Two guides keep our balance's load post upright, and they must be parallel to within micrometres: 0.01 mm of error makes 2 kg, placed 46 mm off centre, read 0.27 g wrong. This part carries the front of the upper guide and makes its height adjustable.

Origin midway between the tops of two frame towers; x across, y rearward, z up, in mm. The towers take M3 screws at x ±31.5. The guide's two flexures clamp from above at x ±44, M3, on plane z 4.5, and their free length begins at y 4.5. At x ±62 a spring pushes up with about 90 N against an M3 x 0.5 screw that pulls down.

Each flexure seat should move 0.04 either way, and one degree of screw should change that reading by about 0.01 g. A full load off centre pulls the guide sideways with 46 N in all. Walls stand at x ±70. We make 3,000 balances a year.

A screw acting directly on the seat would move it 1.4 micrometres a degree, several times too coarse. I let a plain bar bend instead: it is held at the towers, forced at its ends, and carries the guide close to the towers.

Each end overhangs by 30.5 mm, and the seat lies 12.5 mm out. In aluminium, 8.5 mm wide and 4.5 mm thick, 90 N bends the end by 0.19 mm and the seat by 0.04 mm, about a fifth. One degree of screw is then 0.3 micrometres at the seat, or 0.01 g. Steel would bend only a third as far under the same spring.

The stress peaks at the tower's screw hole: 90 x 30.5 = 2,745 N mm on 5.1 mm of remaining width, or 160 MPa, against a yield of about 276.

The bar is laser-cut from plate. Its thickness sets the guide's height, so it is ground to 4.5 mm before drilling and tapping.

CAD program (CadQuery, mm):

```python
"""Trim bridge. Corner-load setting: a spring and a screw bend each overhang by up to 0.2 mm, which moves the upper guide's seat by 0.04 either way."""

import cadquery as cq

FLEX_FREE = 3
FLEX_PITCH = 12
GUIDE_FRONT = (31.5, -81.5)
SIDE_X = GUIDE_FRONT[0]
TRIM_T = 4.5
TRIM_SEAT_X = 44
TRIM_SCREW_X = 62


def between(x, y, height, radius=1):
    """A plate on z = 0 that spans x and y, with rounded corners."""
    return (
        cq.Workplane("XY")
        .center(sum(x) / 2, sum(y) / 2)
        .rect(x[1] - x[0], y[1] - y[0])
        .extrude(height)
        .edges("|Z")
        .fillet(radius)
    )


HALF_PITCH = FLEX_PITCH / 2
TRIM_SEATS = [(s * TRIM_SEAT_X, 0) for s in (-1, 1)]
TRIM_HOLES = [(s * x, 0) for x in (SIDE_X, TRIM_SCREW_X) for s in (-1, 1)]


def bridge_blank():
    return between((-TRIM_SCREW_X - 4.5, TRIM_SCREW_X + 4.5), (-4, HALF_PITCH - FLEX_FREE / 2), TRIM_T, 2)


bridge = (
    bridge_blank()
    .faces(">Z")
    .workplane(origin=(0, 0, TRIM_T))
    .pushPoints(TRIM_HOLES)
    .hole(3.4)
    .faces(">Z")
    .workplane(origin=(0, 0, TRIM_T))
    .pushPoints(TRIM_SEATS)
    .hole(3)
)

result = bridge
```
